Operators fill this generator set's diesel tank by hand, through a mouth on its flat lid. Design the neck between lid and cap.

Take the lid's upper face as zero. The lid is 2.5 mm mild steel with a 52 mm hole. The cap is a bought one: M60 x 2 inside, 14 mm deep, 74 mm across, with a flat seal that presses on the neck's rim. Beside the tank runs the skid's deck. Its edge is 60 mm from the neck's axis, and its top is at 10 mm. Fingers must get round the cap above the deck.

The joint to the lid must hold diesel, also when the tank is overfilled. Otherwise the neck bears only the hand on the cap. It stands in a ventilated plant room. 200 a year, one per set.

The cap asks for an M60 x 2 thread and a flat rim, so the neck is a turned part, in S235 that welds to the lid.

It is 45 mm high. The cap reaches 14 mm down over it, which leaves the cap's lower edge 31 mm above the lid and 21 mm above the deck, with room for fingers. A neck 20 mm shorter would put that edge almost level with the deck.

The upper 15 mm carry the thread, just more than the cap's depth. Below it the outside drops to 57 mm, less than the thread's root, so that the threading tool runs out freely. There the wall is 2.5 mm, as thick as the lid, which suits the weld round its foot.

The bore is 52 mm throughout and lines up with the lid's hole, so no ledge holds fuel. At the top it leaves a rim 4 mm wide for the cap's seal.

The model, in OpenSCAD:

```openscad
// Filler neck.

$fn = 96;

neck_h = 45;

rotate_extrude()
    polygon([
        [26, 0],
        [28.5, 0],
        [28.5, neck_h - 16],
        [30, neck_h - 15],
        [30, neck_h],  // M60 x 2 at the top
        [26, neck_h]
    ]);
```
